This part guides the turning body of a phone dock and loads its overload clutch. Heights are from the shoulder on the fixed base that it seats on.

- Base post: 11.7 mm diameter at the shoulder, narrowing by 0.55° a side to its top at 10.95. The rim has a slot 1.9 wide, down to 7.65, open inward to 4.2 mm radius.
- Turning ABS sleeve: bore 13.8 at height 1.65, 13.6 at its top at 10.85. It needs 0.3 of end play under a steel washer, which a centre screw clamps onto your part.
- Wave washer: 18 × 24 mm, standing on the gear 0.85 below the shoulder. It is 1.8 high when free and pushes up with 9.5 N, or 12.5 when the clutch slips.
- Room: the gear's recess is 12.5 mm in radius; the turning plate starts at 1.65.

Your part must not turn with the body, and must be located before the washer is squeezed. 50,000 a year, greased, nothing adjusted.

One flanged bush does both jobs. Acetal runs well against an ABS sleeve, and moulding fixes the two heights that matter without setting.

The flange is 24.4 mm across, so it covers the wave washer and still clears the gear's recess. At 1.1 mm thick it stays 0.55 below the turning plate. The bush is 11.15 high: 0.3 above the sleeve, which is the end play. Its outside is 13.6 mm at the flange and drafted by about 0.6°, like the sleeve, so the running gap stays near 0.1 mm a side all the way up.

A key in the top of the bore, 1.6 wide and 3.2 long, stops it from turning. When the flange first touches the free washer, the bush is still 0.95 high, and the key is already 2 mm into the slot. The worker can see it from above before driving the screw.

The part in CadQuery (millimetres):

```python
"""Retainer. The centre screw clamps it on the base's shoulder: its flange loads the wave washer, and the chassis runs on its outside."""

from math import radians, tan
import cadquery as cq

wall = 1.8
draft = 0.8  # degrees, on hidden faces
base_z = 0.7
floor_z = base_z + wall
post_d = 11.7
post_draft = 0.55
bush_d, bush_top, flange_r, flange_t = 13.6, 16.0, 12.2, 1.1  # the retainer: a flanged bush over the post
lock_w = 1.6
lock_h = 3.2
lock_r = 4.8
gear_web = 1.5
wave_gap = 0.85
seat_top = floor_z + gear_web + wave_gap


def rise(length, angle):
    return length * tan(radians(angle))


high, bore, r = bush_top - seat_top, post_d / 2 + 0.04, bush_d / 2
slim = rise(high, post_draft)
bush = (
    cq.Workplane("XZ")
    .polyline([
        (bore + 0.3, 0), (flange_r, 0), (flange_r - 0.02, flange_t), (r, flange_t), (r - slim, high - 0.3), (r - slim - 0.3, high), (bore - slim, high), (bore, 0.3)])
    .close()
    .revolve(360, (0, 0), (0, 1))
    .edges("%CIRCLE")
    .edges(cq.selectors.RadiusNthSelector(-3))  # the flange's inner corner
    .fillet(0.3)
)
key = (  # the key
    cq.Workplane("XY", origin=(0, 0, high))
    .center((lock_r + bore + 0.2) / 2, 0)
    .rect(bore + 0.2 - lock_r, lock_w)
    .extrude(-lock_h, taper=draft)
)

result = bush.union(key)
```
